The main column of a home gym leans back 10 degrees between the base and a top beam that falls 20 degrees to the rear. Heights run up its axis from the base's top face: it stands on a 4 mm saddle and ends under the beam's flange at 1,780 mm. Three pulleys, 108 mm across and 19 wide, run inside it on 16 mm spacers at 1,208, 1,524 and 1,642, with an 8 mm cable keeper at 1,270. Square to the axis, the top one pulls forward with 1.8 kN and the next with 0.6 kN. Forks with a 51 mm gap straddle it, on M12 bolts at 69.5, 124.5, 164 and 284. Side brackets use M10 at 476.5 and 539.5, and M12 at 727.5 and 852.5. A cable with a 10 mm stud crosses its foot, 18 mm above the base. 2,000 a year, indoors.

The forks fix the width at 50 mm; the depth is mine to choose. The two upper pulleys pull forward with 1.8 and 0.6 kN, which gives 350 N·m if the ends are taken as hinged.

I use 50 x 75 x 2.5 mm tube in S355. With its front and rear walls slotted it keeps 7.6 cm³ of section modulus, so the stress is 46 MPa. Slotted 50 x 50 x 2 mm tube would see 107 MPa and bend over three times as far.

The slots are 26 mm wide, leaving 3.5 mm on each side of a pulley. The upper two pulleys are only 118 mm apart, so they share one slot 230 mm long. A short slot at the foot passes the stud. Bolt holes are 16 and 18 mm, to take welded crush tubes that stop the walls caving in. Both ends are sawn 10 degrees off square.

CAD program (CadQuery, mm):

```python
"""Upright."""

from math import cos, radians, tan
import cadquery as cq

BOTH = (1, -1)
SQUARE = (50, 50, 2)
TALL = (50, 75, 2.5)
HALF, DEEP, CORNER = SQUARE[0] / 2, TALL[1] / 2, 4
PLATE = 5
CLEVIS = 4
CRUSH = {8: (12, 1.7), 10: (16, 2.7), 12: (18, 2.5)}  # tubes that carry a bolt's pull across a hollow member
FLANGE_BOLT = 62.5
SLOT = 26
SPACER = 16
SPACER_HOLE = SPACER + 0.2
SOLE = 8
DECK = SOLE + 2 * HALF
UPRIGHT_Y = 510
LEAN = 10
PEC_S = 97
PEC_CLEVIS = (95, 27.5)
LEG_CLEVIS = (152, 60, 224)
HOLD_S = 508
HOLD_BOLT = 31.5
BACK_S = 790
AB_S = 1208
WEAVE_S = (1642, 1524)
AB_KEEPER = AB_S + 62
UPRIGHT_BOLTS = [s + k * bolt for s, bolt in ((PEC_S, PEC_CLEVIS[1]), (LEG_CLEVIS[2], LEG_CLEVIS[1]), (BACK_S, FLANGE_BOLT)) for k in BOTH]
FALL, BEAM_FRONT = 20, (0, 231, 2070)


def seen(frame, place):
    return (frame.inverse * place).toTuple()[0]


def reach(frame, other, y=0):
    """How far along a frame's z the plane y of another lies."""
    start, step = seen(other, frame)[1], seen(other, frame * cq.Location((0, 0, 1)))[1]
    return (y - start) / (step - start)


UPRIGHT = cq.Location((0, UPRIGHT_Y, DECK), (1, 0, 0), -LEAN)
BEAM = cq.Location(BEAM_FRONT, (1, 0, 0), -90 - FALL)
UPRIGHT_TOP = reach(UPRIGHT, BEAM, DEEP + PLATE)
UPRIGHT_SLOTS = [(-SLOT, 42), (AB_S - 62, AB_KEEPER + 12), (WEAVE_S[1] - 50, WEAVE_S[0] + 62)]


def tube(section, start, end, bevels=(0, 0)):
    """Stock along z; a bevelled end rises toward +y."""
    w, h, wall = section
    low, high = [h / 2 * tan(radians(bevel)) for bevel in bevels]
    outside = (
        cq.Workplane("YZ")
        .polyline([(-h / 2, start - low), (h / 2, start + low), (h / 2, end + high), (-h / 2, end - high)])
        .close()
        .extrude(w / 2, both=True)
        .edges("|Z")
        .fillet(CORNER)
    )
    bore = (
        cq.Workplane("XY", origin=(0, 0, start - h))
        .rect(w - 2 * wall, h - 2 * wall)
        .extrude(end - start + 2 * h)
        .edges("|Z")
        .fillet(CORNER - wall)
    )
    return outside.cut(bore)


def cross_holes(d, *heights):
    return cq.Workplane("YZ").pushPoints([(0, z) for z in heights]).circle(d / 2).extrude(150, both=True)


def slots(*spans):
    """Through the front and rear walls."""
    cutter = cq.Workplane("XZ")
    for start, end in spans:
        cutter = cutter.union(
            cq.Workplane("XZ")
            .center(0, (start + end) / 2)
            .slot2D(end - start, SLOT, 90)
            .extrude(2 * DEEP, both=True)
        )
    return cutter


result = (
    tube(TALL, CLEVIS / cos(radians(LEAN)), UPRIGHT_TOP, (LEAN, LEAN - FALL))
    .cut(slots(*UPRIGHT_SLOTS))
    .cut(cross_holes(SPACER_HOLE, AB_S, *WEAVE_S))
    .cut(cross_holes(CRUSH[10][0], HOLD_S - HOLD_BOLT, HOLD_S + HOLD_BOLT))
    .cut(cross_holes(CRUSH[12][0], *UPRIGHT_BOLTS))
    .cut(cross_holes(8, AB_KEEPER))
)
```
